All cables of a turning robot frame rise through one steel tube on the turning axis. We need the bracket that holds this tube, 200 a year.

The tube is 60 mm outside with a 3 mm wall and 290 mm long. Its top end stands 14 mm above the posts' tops, and below it hangs free inside a reducer with a 64 mm bore, which it must not touch. A drive belt loops round the tube and runs off toward +x, so support is possible only from the other side. To change the belt, the bracket is unscrewed and the belt passed over it. Two posts stand on the side away from the belt, 28 mm in diameter with level tops, at x -152, y -40 and x -152, y 35 from the axis. Each takes an M12 screw. Cable weight and the pull of the twisting bundle come to about 100 N. Indoors, dusty.

The load is small; what matters is that the tube hangs straight, with only 2 mm round it in the reducer. A flat plate lying on both level posts gives that directly, with the tube welded into it.

I cut it by laser from 8 mm S235. At the posts, 100 N on a 152 mm arm bends it with 15 N m. The width there, less both holes, is 82 mm, so the stress is 15,200 / (82 x 8² / 6) = 17 N/mm². The thickness serves stiffness and a flat weld.

The outline is drawn tight round three circles: 46 mm radius at the tube and 17 mm at each post. That leaves about 16 mm of plate round the tube for the weld, and covers the posts' tops. The tube's hole is 60.4 mm, which places the tube but can't hold it upright: in 8 mm of plate, 0.4 mm of play lets it lean 2.5 degrees, or 12 mm at its lower end, 276 mm below the plate. So a jig must hold it square to the plate's underside while it is welded. Once cold, it is checked from the faces that lie on the posts, and straightened until its lower end is within 1 mm of true. The screws' 13.5 mm holes leave 0.75 mm of play each way, so the tube is centred in the reducer's bore before they are tightened. On the belt's side the plate ends 16 mm past the tube.

The model, in build123d:

```python
"""Tube plate."""

import math
from typing import NamedTuple
from build123d import *

UP, DOWN = (Align.CENTER, Align.CENTER, Align.MIN), (Align.CENTER, Align.CENTER, Align.MAX)
FLIP = Rot(180, 0, 0)


class Screws(NamedTuple):
    d: float
    length: float
    places: list
    kind: str = "ISO4762"


def screws_on(frames, d, length, points, z, kind="ISO4762", below=False):
    """The same pattern of screws on each frame, with the heads at its height z."""
    return Screws(d, length, [f * Pos(x, y, z) * (FLIP if below else Pos()) for f in frames for x, y in points], kind)


METRIC = {4: (0.7, 4.5, 8, 7, 3, 7, 2.8), 5: (0.8, 5.5, 10, 8.5, 4, 8, 3.5), 6: (1, 6.6, 11, 10, 5, 10, 4), 8: (1.25, 9, 15, 13, 6, 13, 5.3),
          10: (1.5, 11, 18, 16, 8, 16, 6.4), 12: (1.75, 13.5, 20, 18, 10, 18, 7.5), 16: (2, 17.5, 26, 24, 14, 24, 10), 20: (2.5, 22, 33, 30, 17, 30, 12.5)}
CHASSIS_TOP = 1018
TALL_POST = 123
POST_SEAT = 3
TALL_POST_TOP = CHASSIS_TOP - POST_SEAT + TALL_POST
TUBE, TUBE_PLATE_T, TUBE_POSTS = (60, 3, 290), 8, [(-152, -40), (-152, 35)]  # diameter, wall, length
TUBE_PLATE_AT = Pos(0, 0, TALL_POST_TOP)
TUBE_SCREWS = screws_on([TUBE_PLATE_AT], 12, 150, TUBE_POSTS, TUBE_PLATE_T)


def local(group, at):
    return Locations(*[at.inverse() * p for p in group.places])


def clearance_holes(group, at, sunk=0.0):
    """Through holes for these screws in the piece that lies at at, with counterbores sunk deep."""
    with local(group, at):
        Cylinder(METRIC[group.d][1] / 2, group.length, align=DOWN, mode=Mode.SUBTRACT)
        if sunk:
            Cylinder(METRIC[group.d][2] / 2, sunk, align=UP, mode=Mode.SUBTRACT)


def through_holes(points, d):
    with Locations(*points):
        Cylinder(d / 2, 2000, mode=Mode.SUBTRACT)


def hull(circles):
    """The outline drawn round circles (x, y, radius), listed counter-clockwise."""
    touch = []
    for (x0, y0, r0), (x1, y1, r1) in zip(circles, circles[1:] + circles[:1]):
        a = math.atan2(y1 - y0, x1 - x0) - math.acos((r0 - r1) / math.hypot(x1 - x0, y1 - y0))
        touch += [(x0 + r0 * math.cos(a), y0 + r0 * math.sin(a)), (x1 + r1 * math.cos(a), y1 + r1 * math.sin(a))]
    with BuildSketch() as sketch:
        Polygon(*touch, align=None)
        for x, y, r in circles:
            with Locations((x, y)):
                Circle(r)
    return sketch.sketch


with BuildPart() as plate:
    extrude(hull([(0, 0, TUBE[0] / 2 + 16), (*TUBE_POSTS[1], 17), (*TUBE_POSTS[0], 17)]), TUBE_PLATE_T)
    through_holes([(0, 0)], TUBE[0] + 0.4)
    clearance_holes(TUBE_SCREWS, TUBE_PLATE_AT)

result = plate.part
```
